This piece keeps an angular-contact bearing pair in its housing at the foot of a lift screw. Measured from the housing's top face, the bearing's 35 mm outer ring is flush at zero, its 23.5 mm inner ring turns with a 23 mm gear hub above it, and the underside of the turning gear is at 10 mm. Four M6 screws on a 52 mm circle come up through the 68 mm housing to 7 mm, and have to be held at this end. The lift's load presses the bearing down, away from the piece, but when the robot brakes hard a lift screw can pull it up with 6 kN. The set needs three, or 300 a year; the space is greased and closed.

There is no room for nuts under the gear, so the cap itself takes the threads. At 6 mm thick it gives each M6 screw one diameter of thread, and it stays 4 mm below the gear. The 6 kN pull puts 1.5 kN on each screw and bends the ring with about 80 MPa.

The 30 mm bore is a compromise between two rings. It overlaps the outer ring by 2.5 mm all round and clears the turning inner ring by 3.25 mm.

An outside diameter of 70 mm covers the housing and leaves 6 mm of steel outside the threads.

Nothing here needs a turned fit, because the screws place the cap. It is a flat ring, laser-cut from S235 and then drilled and tapped in a jig. Zinc plating protects it.

CAD program (CadQuery, mm):

```python
"""Bearing cap."""

import cadquery as cq

JACK_PCD = 52

result = (
    cq.Workplane("XY")
    .circle(70 / 2)
    .circle(30 / 2)
    .extrude(6)
    .faces(">Z")
    .workplane(origin=(0, 0, 6))
    .polarArray(JACK_PCD / 2, 45, 360, 4)
    .hole(6)
)
```
